Two laser range sensors look out through the walls of a weighing recess on a robot's deck. Each needs a neat frame on the wall's visible side. Measure from the sensor's centre.

- The sensor's nose, 30 × 22 mm with 2 mm corners, stands 3 mm out of the wall.
- The wall is 3.04 mm aluminium with an opening of 31 × 23 mm, whose cut edge should not show.
- The sensor's flange lies behind the wall. Its M3 threads are on a 42 × 24 mm rectangle, and the screws come from the recess through frame and wall.
- The weighing plate's top is 23 mm below the centre, the deck's underside 19 mm above.

Crates are lowered past it and rain runs down the wall. It carries no load beyond its screws. We need 120 a year.

The frame has to cover a 0.5 mm gap round the nose and spread four screw heads, so a flat piece is enough. I cut it by laser from 1.52 mm 5052 sheet, the alloy family of the wall, and powder coat it.

Its opening is 30.6 × 22.6 mm: 0.3 mm free round the nose, and 0.2 mm over the wall's cut edge. The screws have 0.2 mm of play all round in the frame and as much in the wall, so the two could sit 0.4 mm out of line and show 0.2 mm of that edge. A closer opening would leave the powder coat too little room, so the screws go in loose: nose and frame are shifted until the gap is even and no cut edge shows in it, and then the screws are tightened. At 1.52 mm thick it stays behind the nose's front, so it doesn't shade the beam.

The outline is 52 × 34 mm with 2 mm corners. That leaves 3.3 mm of metal outside each 3.4 mm screw hole and 4.5 mm between hole and opening. Half its height is 17 mm, so it stays 2 mm below the deck and 6 mm above the weighing plate, which can move freely.

The frame alone doesn't keep rain out: water gets through the 0.3 mm gap and along the screws. I therefore seal behind it, between the sensor's flange and the wall. The flange's whole front face is coated with neutral-cure silicone when the sensor goes in, and the screws are driven and tightened while it is wet, so that their threads are sealed too. Silicone that comes out round the nose is wiped off, clear of the sensor's front.

The model, in OpenSCAD:

```openscad
// Sensor bezel. It doesn't seal: the sensor's flange is bedded in silicone behind the wall.

$fn = 96;

clear_3 = 3.4;
ranger = [30, 22];
ranger_screws = [42, 24];
bezel = [52, 34];
bezel_t = 1.52;

module rounded_rect(size, r) {
    offset(r) square([size.x - 2 * r, size.y - 2 * r], center = true);
}

// Round holes, inside a sketch.
module pierce(spacing, d) {
    for (i = [-1, 1], j = [-1, 1])
        translate([i * spacing.x / 2, j * spacing.y / 2]) circle(d = d);
}

linear_extrude(bezel_t)
    difference() {
        rounded_rect(bezel, 2);
        rounded_rect([for (v = ranger) v + 0.6], 2);  // set evenly round the nose before the screws are tightened
        pierce(ranger_screws, clear_3);
    }
```
